A drone's 7 kg battery is released by hand, in gloves and without tools, by two levers of this kind, 300 a year. Each turns on a 6 mm cross pin at the end of an M3 stud and presses on a washer, 9 mm across, over a stack of disc springs on a movable jaw. The stack gives 245 N when squeezed by 0.4 mm and 355 N at 0.6; shut, it should press with about 250 N, and spring and washer then stand 3.4 mm off the jaw. Open, the jaw must be free to move by at least 2.6 mm. The jaw's face reaches 23 mm to either side of the stud. There are 4.5 mm of room below the stud's axis and 9 mm above. The lever must stay shut under vibration.

An eccentric that passes its dead centre locks itself. I give the cam a radius of 7 mm and set its centre 2.1 mm off the pin. Shut, it stands 25° past the highest point. To open, it must first squeeze the springs by another 0.2 mm, from 245 to 355 N, and vibration won't do that.

Half a turn lowers the cam by 3.8 mm. The springs take up 0.4 of it, and the jaw gets 3.4 mm against the 2.6 it needs.

The handle is 32 mm long. A nose at 19 to 22 mm lands on the jaw's face and stops the cam at its 25°. Beyond it the tip stands off the jaw, so that a gloved finger gets behind it.

A slot 3.2 mm wide, open at the cam's end, lets the lever swing past the stud and leaves two cheeks of 1.9 mm. For these thin cheeks I take 7075-T6, 7 mm thick. The profile is milled and the pin's hole reamed in one set-up; then it is anodised.

The part in build123d (millimetres):

```python
"""Clamp lever."""

import math
from functools import cache
from build123d import *

CLAMP_Y = 30
CAM_R, CAM_THROW, CAM_PAST_CENTRE, CAM_T, CAM_PIN_D, CAM_WASHER_T = 7, 4.2, 25, 7, 6, 1
DISC_H = 0.6
DISCS = 4
UP = (0, 0, 1)
AFT = (1, 0, 0)
RIGHT = (0, 1, 0)
CUT = Mode.SUBTRACT


def sin(degrees):
    return math.sin(math.radians(degrees))


def cos(degrees):
    return math.cos(math.radians(degrees))


def facing(point, way, x=None):
    """The place at a point whose z runs along way."""
    return Location(Plane(origin=point, z_dir=way, x_dir=x))


def outline(points, r=0):
    """A polygon; a corner is rounded by its third number, or else by r."""
    with BuildSketch(mode=Mode.PRIVATE) as sketch:
        with BuildLine():
            Polyline([p[:2] for p in points], close=True)
        make_face()
        for p in points:
            if radius := p[2] if len(p) > 2 else r:
                fillet(sketch.vertices().sort_by_distance((p[0], p[1], 0))[0], radius)
    return sketch.sketch


def rects(spans, r=0):
    """Rectangles, each as (u0, u1, v0, v1)."""
    with BuildSketch(mode=Mode.PRIVATE) as sketch:
        for u0, u1, v0, v1 in spans:
            with Locations(((u0 + u1) / 2, (v0 + v1) / 2)):
                RectangleRounded(abs(u1 - u0), abs(v1 - v0), r) if r else Rectangle(abs(u1 - u0), abs(v1 - v0))
    return sketch.sketch


def discs(centres, d):
    with BuildSketch(mode=Mode.PRIVATE) as sketch:
        with Locations(*centres):
            Circle(d / 2)
    return sketch.sketch


def pad(axis, sketch, start, end, mode=Mode.ADD):
    """Extrudes a sketch along an axis. It is drawn in (y, z) for "x", in (x, z) for "y" and in (x, y) for "z"."""
    plane, way = {"x": (Plane.YZ.offset(start), AFT), "y": (Plane.XZ.offset(-start), RIGHT), "z": (Plane.XY.offset(start), UP)}[axis]
    extrude([face.moved(plane.location) for face in sketch.faces()], end - start, dir=way, mode=mode)


def holes(points, out, profile):
    """Cuts a hole of a profile of (radius, depth) at each point of a face that looks toward out."""
    tool = Solid.revolve(outline([(0, -profile[0][1]), *((r, -depth) for r, depth in profile)]).face().moved(Plane.XZ.location), 360, Axis.Z)
    add([tool.moved(facing(p, out)) for p in points], mode=CUT)


def bore(points, out, d, depth, lead=0):
    holes(points, out, [(d / 2 + lead, 0), *([(d / 2, lead)] if lead else []), (d / 2, depth), (0, depth)])


CAM_CENTRE = (-CAM_THROW / 2 * sin(CAM_PAST_CENTRE), -CAM_THROW / 2 * cos(CAM_PAST_CENTRE))
CAM_WASHER_Y = CLAMP_Y + DISCS * DISC_H
CAM_PIN_Y = CAM_WASHER_Y + CAM_WASHER_T + CAM_R - CAM_CENTRE[1]


@cache
def make_clamp_lever():
    """Built around its pin, shut: the disc springs press with 245 N, and hold the handle's nose on the jaw. To open, the cam must squeeze them 0.2 further, to 355 N.
    Half a turn opens the jaw by 3.4, and its hook needs 2.6."""
    jaw = CLAMP_Y - CAM_PIN_Y
    handle = outline([(0, 3.5), (32, jaw + 8, 1), (32, jaw + 5, 1), (25, jaw + 4, 3.2), (22, jaw), (19, jaw), (16, jaw + 4, 3.2), (0, jaw + 5)])
    with BuildPart() as lever:
        pad("z", discs([CAM_CENTRE], 2 * CAM_R) + handle, -CAM_T / 2, CAM_T / 2)
        pad("y", rects([(-2 * CAM_R, 2, -1.6, 1.6)]), -2 * CAM_R, 2 * CAM_R, CUT)
        bore([(0, 0, CAM_T / 2)], UP, CAM_PIN_D, CAM_T)
    return lever.part


result = make_clamp_lever()
```
